- In the pivot of a monitor arm it passes a spring's pinch to the joint, and the arm's load to the pivot bolt. It must slide along the bolt but not turn in the arm.
- Datum: the outer face of a plastic bush flange, 15 mm across, on which it presses. Distances run outward.
- The arm's boss has a 12 mm bore from 1.75 to 5.5 mm. There a wider recess begins for disc springs of 8.2 mm bore, which must press on the sleeve and not on the boss.
- Between bush and boss a flat ledge of the arm lies 8.55 mm above the axis.
- The bolt is 7.95 mm across.
- Axial force 790 N; side load about 500 N.
- Made for 50,000 products a year with two in each: 100,000.

To slide yet not turn, the sleeve has a round body and a square flange. The flange is 17 mm square and 1.5 mm thick; its upper edge lies 0.05 mm under the arm's ledge and stops any rotation. Being square, it fits in any of four positions. It leaves 0.25 mm to the boss, so the pinch goes into the joint and not into the arm.

The body is 11.94 mm across in the 12 mm bore. Overall length is 6 mm, which puts its end 0.5 mm proud of the spring recess, so the springs meet the sleeve first. The bore is 8.1 mm.

Pressures are low: 790 N gives about 13 MPa in the body, and 500 N about 11 MPa on the boss.

With two levels and one pressing direction it suits sintered steel, pressed to size and blackened, with no machining.

The part in OpenSCAD (millimetres):

```openscad
// Pivot sleeve.

$fn = 96;

boss_bore = 12;
presser_d = boss_bore - 0.06;  // body's diameter
presser_l = 6;                 // overall length
presser_bore = 8.1;            // bore
presser_flange = 17;           // flange's side
presser_t = 1.5;               // flange's thickness
flange_r = 2;                  // flange's corner radius
eps = 0.01;

module presser_flange() {
    linear_extrude(presser_t)
        offset(r = flange_r)
            square(presser_flange - 2 * flange_r, center = true);
}

difference() {
    union() {
        presser_flange();
        cylinder(d = presser_d, h = presser_l);
    }
    translate([0, 0, -eps])
        cylinder(d = presser_bore, h = presser_l + 2 * eps);
}
```
